- Closes the top of a plug-in sensor foot, where a ribbon parts into three wires.
- Datum: centre of the foot; x forward.
- The plate below is flat, with a 13 mm square pocket at the centre and a 5 mm wide channel that runs forward to x = 18. The ribbon rises out of the channel's front end and needs at least 4 mm of it open.
- That plate's pad is 24.4 square, its front right corner cut by 5.5 to show which way the foot goes in. Its left, rear and right edges each have a notch in the middle, 10 wide and 2.5 deep.
- A fixed deck edge passes 13 mm from the centre, to the left on one foot and to the right on the other. Ahead of x = 11.5 it slants toward the foot by 32°. The cap must clear it as the foot is lifted out.
- No load beyond a pupil's fingers; the wires should stay in view.
- 1,000 a year. Fitted once the ribbon is in, never reopened.

Nothing here needs strength, so 2 mm clear acrylic is enough. It is laser-cut and bonded down, since the joint is never reopened.

The cap repeats the pad's outline without the notches: 24.4 square with the 5.5 corner cut, so the key still shows from above. That covers the 13 mm pocket with up to 5.7 mm of bonding width beside it, and 3.2 mm at the notches. It stays 0.8 clear of the straight deck edge, and 0.7 where its front left corner passes the slant.

Forward it ends at x = 12.2. The last 5.8 mm of the channel stays open, and the ribbon rises there without a sharp bend under the cap. Behind that point the cap holds the ribbon down in its channel.

There are no holes. All corners are rounded to 1 mm for fingers.

The model, in OpenSCAD:

```openscad
// Module cap.

$fn = 96;

THIN_SHEET = 2;
MODULE_W = 24.4;
KEY_CUT = 5.5;
MODULE_R = 1;

// A module's outline: a square whose front right corner is cut off, so that it fits one way only.
module keyed_square(width = MODULE_W, radius = MODULE_R) {
    h = width / 2;
    offset(r = radius)
        offset(delta = -radius)
            polygon([[-h, -h], [h - KEY_CUT, -h], [h, KEY_CUT - h], [h, h], [-h, h]]);
}

linear_extrude(height = THIN_SHEET)
    keyed_square();
```
